- This gear wheel sits on a drive module and swings a robot's leg sideways by walking round a fixed gear.
- Fixed gear: 49 teeth, module 2, pressure angle 20°, 10 mm wide, axis 94 mm away.
- Drive output, taken as datum: flat face with a 25 mm pilot and two 6 mm pins, all standing out 1.5 mm. Six M5 threads and the pins lie on a 44 mm circle, the pins 90° from a thread.
- The fixed gear's teeth begin level with the output face.
- A plate lies 11.6 mm from the output face. It covers the wheel only on the side toward the fixed gear, and ends 34.5 mm from the wheel's axis. Posts leave a radius of 48 mm free.
- Torque: 48 N m rated, 145 N m peak, reversing, with shocks from steps.
- Greased, indoors.
- Yearly need: 600.

Centre distance and mating gear fix 45 teeth: 2 × (49 + 45) / 2 = 94 mm. The tips then reach a radius of 47 mm, inside the free 48.

At peak the teeth carry 145 / 0.045 = 3.2 kN. Over 10 mm of width and with a form factor of 0.40, the nominal root stress is 3,200 / (10 × 2 × 0.40) = 400 MPa. That and the shocks call for 42CrMo4, hobbed and then hardened. The 25 mm bore is ground afterwards, since hardening moves it and it centres the teeth.

The plate ends 34.5 mm from the axis, so it clears the screw heads, which reach out to 26.75 mm. I recess the middle to a 5 mm web to save weight: it takes out about 145 g of steel, and button heads 2.75 mm high sit within the gear's width. The recess stops at 74 mm diameter, which leaves a 5.5 mm rim under the tooth roots.

Two blind holes of 6.1 mm take the drive pins, which back up the friction of the six screws.

The model, in FreeCAD:

```python
"""Hip pinion."""

import math

import FreeCAD as App
import Part
from FreeCAD import Vector

PILOT = 1.5  # how far the pilot and the two drive pins stand out
CLEAR = {2: 2.4, 2.5: 2.9, 3: 3.4, 4: 4.5, 5: 5.5, 6: 6.6}
Z = Vector(0, 0, 1)

# The output of the large module
CIRCLE = 44
SCREW = 5
PIN = 6
PILOT_BORE = 25


def polar(r, angle, z=0):
    """A point at a radius and an angle in degrees about z."""
    a = math.radians(angle)
    return Vector(r * math.cos(a), r * math.sin(a), z)


def circle(d, count, start=0):
    """Points on a bolt circle about z."""
    return [polar(d / 2, start + 360 * k / count) for k in range(count)]


def drill(at, d, depth):
    """What a drill takes away, going down from a point."""
    r = d / 2
    body = Part.makeCylinder(r, depth, at, -Z)
    tip = Part.makeCone(r, 0, 0.6 * r, at - Z * depth, -Z)
    return body.fuse(tip)


GEAR_MODULE = 2
PINION_TEETH = 45
GEAR_WIDE = 10
PINION_WEB = 5
BACKLASH = 0.08
PRESSURE = math.radians(20)


def toothed(count):
    """The outline of an involute gear, with a tooth on x."""
    pitch = GEAR_MODULE * count / 2

    def flank(k, side, height):
        r = pitch + height * GEAR_MODULE
        roll = math.acos(pitch * math.cos(PRESSURE) / r)
        half = (math.pi * GEAR_MODULE / 2 - BACKLASH) / (2 * pitch) + math.tan(PRESSURE) - PRESSURE - math.tan(roll) + roll
        return polar(r, 360 * k / count + side * math.degrees(half))

    edges = []
    for k in range(count):
        root = polar(pitch - 1.25 * GEAR_MODULE, 360 * (k + 0.5) / count)
        edges += [
            Part.Arc(*(flank(k, -1, h) for h in (-0.9, 0, 1))).toShape(),
            Part.LineSegment(flank(k, -1, 1), flank(k, 1, 1)).toShape(),
            Part.Arc(*(flank(k, 1, h) for h in (1, 0, -0.9))).toShape(),
            Part.Arc(flank(k, 1, -0.9), root, flank((k + 1) % count, -1, -0.9)).toShape(),
        ]
    return Part.Face(Part.Wire(edges))


def tip_radius(count):
    return GEAR_MODULE * (count / 2 + 1)


def make_hip_pinion():
    """z = 0 is the output face, and the wheel lies toward -z."""
    tip, bore = tip_radius(PINION_TEETH), PILOT_BORE / 2
    wheel = toothed(PINION_TEETH).translated(Z * -GEAR_WIDE).extrude(Z * GEAR_WIDE)

    # The bore with its 0.5 chamfer, and the recess behind the web
    wheel = wheel.cut(Part.makeCylinder(tip - 10, GEAR_WIDE - PINION_WEB + 1, Z * (-GEAR_WIDE - 1)))
    wheel = wheel.cut(Part.makeCylinder(bore, GEAR_WIDE + 2, Z * (-GEAR_WIDE - 1)))
    wheel = wheel.cut(Part.makeCone(bore, bore + 1.5, 1.5, Z * -0.5))

    # Screws and drive pins
    for p in circle(CIRCLE, 6):
        wheel = wheel.cut(drill(p, CLEAR[SCREW], PINION_WEB + 0.5))
    for p in circle(CIRCLE, 2, 90):
        wheel = wheel.cut(drill(p, PIN + 0.1, PILOT + 0.5))
    return wheel


result = make_hip_pinion()
Part.show(result)
```
